Each end of a breaker's upper porcelain needs a metal fitting that joins it to a terminal plate. The same fitting serves both ends.

Datum is the porcelain's ground end face, which must lie level with the fitting's face. The porcelain is 230 mm in diameter and 954 mm long, and its sheds leave 133 mm bare at one end and 102 mm at the other. At least 700 mm of air must remain between the two fittings.

The plate is a 320 mm disc. Eight M12 screws on a 280 mm circle come through it and reach 22.5 mm past the face. Two 10 mm dowels on a 276 mm circle, midway between screws, reach 10 mm. They keep the contacts at both ends in line.

O-rings seal on the porcelain itself, out to 220 mm diameter. Gas is at 0.4 MPa, with a bursting disc at 0.9 MPa. A line pulls 750 N sideways 964 mm away, and 500 N down 265 mm off the axis.

Outdoors, −30 to +40 °C. 2400 a year.

At 2400 a year a die pays, so the fitting is cast in A356 and machined only on its face and in its holes. A sand core in the die forms the bore, whose grooves would lock a solid steel one.

A collar 93 mm high surrounds the porcelain, with 8 mm of cement between them and two 3 mm grooves to key it. At 0.9 MPa the gas pulls with 34 kN, which is 34 kN / (π × 230 × 93 mm²) = 0.5 MPa along the porcelain. Two such collars leave 954 − 186 = 768 mm of air.

The screws go into threads. Nuts or heads on the 280 mm circle would leave the collar only 5 mm of wall beside their washers. Gas and line load one screw with 4.3 + 1.5 = 5.8 kN, or 5.8 kN / (π × 12 × 22.5 mm²) = 7 MPa on the thread.

Outside each thread the collar alone would be about 3 mm thick, so a tapered rib backs it.

Two reamed dowel holes also locate both flanges in a jig while the cement sets, which brings the porcelain's two ends into line.

CAD program (FreeCAD, mm):

```python
"""Chamber flange. A jig holds both flanges in line by their dowel holes while the cement sets."""

import math

import FreeCAD as App
import Part
from FreeCAD import Vector


def polar(radius, angle):
    return radius * math.cos(math.radians(angle)), radius * math.sin(math.radians(angle))


def circle_of(count, diameter, start=0):
    return [polar(diameter / 2, start + 360 * k / count) for k in range(count)]


FLANGE_D = 320
FLANGE_BOLT_COUNT, FLANGE_BOLT_START = 8, 22.5
FLANGE_BOLTS = circle_of(FLANGE_BOLT_COUNT, 280, FLANGE_BOLT_START)
CEMENT_T = 8
CHAMBER_CORE = 230
CHAMBER_COLLAR, CHAMBER_FLANGE_H, CHAMBER_FLANGE_T = 296, 93, 16
RIB_FOOT, RIB_TIP = (6.5, 15), (2, 10)  # high and wide
TERMINAL_DOWELS, TERMINAL_DOWEL = circle_of(2, 276), (10, 20)  # they hold the fixed contact in line with the moving one
COARSE = {4: 0.7, 5: 0.8, 6: 1, 8: 1.25, 10: 1.5, 12: 1.75, 16: 2, 20: 2.5}
SEAT = 0.025  # off a hole that a bought dowel, bush or shaft is pressed into


def outline(corners, place):
    """A closed outline; a third number rounds that corner."""
    points, turns = [place.multVec(Vector(c[0], c[1], 0)) for c in corners], []
    for corner, before, here, after in zip(corners, points[-1:] + points, points, points[1:] + points[:1]):
        if len(corner) == 2:
            turns.append([here])
            continue
        back, on = (before - here).normalize(), (after - here).normalize()
        half, radius = back.getAngle(on) / 2, corner[2]
        reach = radius / math.tan(half)
        middle = (back + on).normalize() * (radius / math.sin(half) - radius)
        turns.append([here + back * reach, here + middle, here + on * reach])
    edges = []
    for turn, following in zip(turns, turns[1:] + turns[:1]):
        if len(turn) == 3:
            edges.append(Part.Arc(*turn).toShape())
        if (turn[-1] - following[0]).Length > 1e-6:
            edges.append(Part.LineSegment(turn[-1], following[0]).toShape())
    return Part.Wire(edges)


def section(*corners):
    """Half the section of a round piece, as (radius, z)."""
    upright = App.Placement(Vector(0, 0, 0), App.Rotation(Vector(1, 0, 0), 90))
    return Part.Face(outline(corners, upright))


def drill(diameter, depth, places):
    """Cutters that go up from the flange's face."""
    return [Part.makeCylinder(diameter / 2, depth, Vector(x, y, 0)) for x, y in places]


def core_hole(size, pitch):
    return round(size - pitch + 0.01, 1)


def tap(size, depth, places):
    """A blind thread; its core hole goes two pitches deeper."""
    pitch = COARSE[size]
    return drill(size, depth, places) + drill(core_hole(size, pitch), depth + 2 * pitch, places)


def grooved_bore(core, height):
    """A flange's bore, with two grooves that key the cement"""
    r = core / 2 + CEMENT_T
    return [(r, 0), *[p for z in (16, height - 30) for p in ((r, z), (r + 3, z + 3), (r + 3, z + 11), (r, z + 14))], (r, height)]


def cast_rim(thickness, radius=FLANGE_D / 2):
    """A flange's drafted rim, from its back to its face."""
    return (radius - 2.7, thickness), (radius - 0.7, thickness - 2), (radius, 0)


def rib_section(wall, z, height, width):
    """A rib on a round wall of that radius, into which its flanks are blended."""
    half = [(wall - 3, width / 2 + 4), (wall - 0.6, width / 2 + 4), (wall - 0.3, width / 2, 3), (wall + height, width / 2 - 3, 2)]
    other_half = [(x, -y, *radius) for x, y, *radius in half[::-1]]
    return outline(half + other_half, App.Placement(Vector(0, 0, z), App.Rotation()))


def chamber_flange_casting():
    """A rib backs each tapped hole."""
    r = CHAMBER_COLLAR / 2
    rib = Part.makeLoft([rib_section(r + 1.5, CHAMBER_FLANGE_T, *RIB_FOOT), rib_section(r - 0.75, CHAMBER_FLANGE_H - 8, *RIB_TIP)], True, True)
    profile = section(*grooved_bore(CHAMBER_CORE, CHAMBER_FLANGE_H), (r - 1, CHAMBER_FLANGE_H, 6), (r + 1.5, CHAMBER_FLANGE_T, 3), *cast_rim(CHAMBER_FLANGE_T))
    body = profile.revolve(Vector(0, 0, 0), Vector(0, 0, 1), 360)
    ribs = [rib.rotated(Vector(0, 0, 0), Vector(0, 0, 1), FLANGE_BOLT_START + 360 * k / FLANGE_BOLT_COUNT) for k in range(FLANGE_BOLT_COUNT)]
    return body.fuse(ribs).removeSplitter()


holes = tap(12, 28, FLANGE_BOLTS)
holes += drill(TERMINAL_DOWEL[0] - SEAT, TERMINAL_DOWEL[1] / 2 + 2, TERMINAL_DOWELS)

result = chamber_flange_casting().cut(holes).removeSplitter()
Part.show(result)
```
